Customers send motors back with scuffed shafts and missing keys. We need a cover for the shaft that stays on in the parcel and comes off by hand, once.

Measure from the motor's mounting face, along the shaft. A round pilot with the oil seal in it stands 3 mm out. The shaft is 8 mm in diameter and ends at 25 mm. Its key is 3 mm wide, runs from 9 to 23 mm, and its top lies 5.2 mm from the shaft's axis. The cover mustn't rub on the pilot or the seal. There are 20,000 motors a year, and the cover is thrown away, so it should cost next to nothing.

A throwaway cover that must stretch a little and not scratch a ground shaft suits moulded LDPE.

It's a closed cap with 1 mm walls. It starts 3.4 mm from the mounting face, 0.4 mm clear of the pilot, and covers the remaining 21.6 mm of shaft. A 16 mm flange gives fingers an edge to pull on. At the open end it would have the pilot's face only 0.4 mm behind it, and no fingertip gets in there. So it sits 12 mm along the cap, which leaves 12.4 mm behind it, about the thickness of a fingertip. Over those 12 mm the outside leans the wrong way for a mould that parts at the flange, by 0.12 mm per side. That is about 2% of the tube's radius, and soft LDPE strips over it as the cap slides off the core.

The draft that the mould needs also does the holding. The bore starts 0.13 mm per side wider than the shaft and narrows by 0.55 degrees. It begins to grip after about 13.5 mm and is 0.08 mm per side tight at the end, so it slips on easily and holds only over the last part.

A raised channel makes room for the key, with 0.25 mm of play at the open end. It still clears the key at its far end, so pulling the cap off doesn't drag the key out.

The part in FreeCAD (millimetres):

```python
"""Shaft sleeve. The shipping cap over shaft and key; z runs from its open end to its closed end."""

import FreeCAD as App
import Part
from FreeCAD import Vector
from math import cos, pi, radians, sin, tan

SHAFT_D, SHAFT_OUT = 7.995, 25  # 8 h6
KEY_W = 3
KEYWAY_DEPTH = 1.8
SLEEVE_WALL, SLEEVE_FLANGE_D, SLEEVE_Z = 1, 16, -3.4
SLEEVE_FLANGE_Z = 12  # from the open end; a fingertip fits between flange and pilot


def slope(degrees):
    return tan(radians(degrees))


def outline(half, bottom, top, radius, z):
    """A closed wire at height z, with its two top corners rounded."""
    x, y = half - radius, top - radius
    dx, dy = radius * cos(pi / 4), radius * sin(pi / 4)
    a, b = Vector(-half, bottom, z), Vector(half, bottom, z)
    c, d = Vector(half, y, z), Vector(x, top, z)
    e, f = Vector(-x, top, z), Vector(-half, y, z)
    return Part.Wire([
        Part.LineSegment(a, b).toShape(),
        Part.LineSegment(b, c).toShape(),
        Part.Arc(c, Vector(x + dx, y + dy, z), d).toShape(),
        Part.LineSegment(d, e).toShape(),
        Part.Arc(e, Vector(-x - dx, y + dy, z), f).toShape(),
        Part.LineSegment(f, a).toShape(),
    ])


def drafted(half, top, radius, height, angle):
    """A prism along z whose walls lean inward."""
    inset = height * slope(angle)
    return Part.makeLoft([
        outline(half, 0, top, radius, 0),
        outline(half - inset, inset, top - inset, radius - inset, height),
    ], True, True)


length, bore, key_top = SHAFT_OUT + SLEEVE_Z, SHAFT_D / 2 + 0.13, SHAFT_D / 2 - KEYWAY_DEPTH + KEY_W + 0.25


def body(wall):
    """The room for shaft and key, grown by wall."""
    half, depth = KEY_W / 2 + 0.25 + wall, length + wall
    cone = Part.makeCone(bore + wall, bore + wall - depth * slope(0.55), depth)
    return cone.fuse(drafted(half, key_top + wall, 0.4 + wall, depth, 0.55)).removeSplitter()


flange = Part.makeCylinder(SLEEVE_FLANGE_D / 2, SLEEVE_WALL, Vector(0, 0, SLEEVE_FLANGE_Z))
sleeve = flange.fuse(body(SLEEVE_WALL)).removeSplitter()
sleeve = sleeve.cut(body(0)).removeSplitter()

result = sleeve
Part.show(result)
```
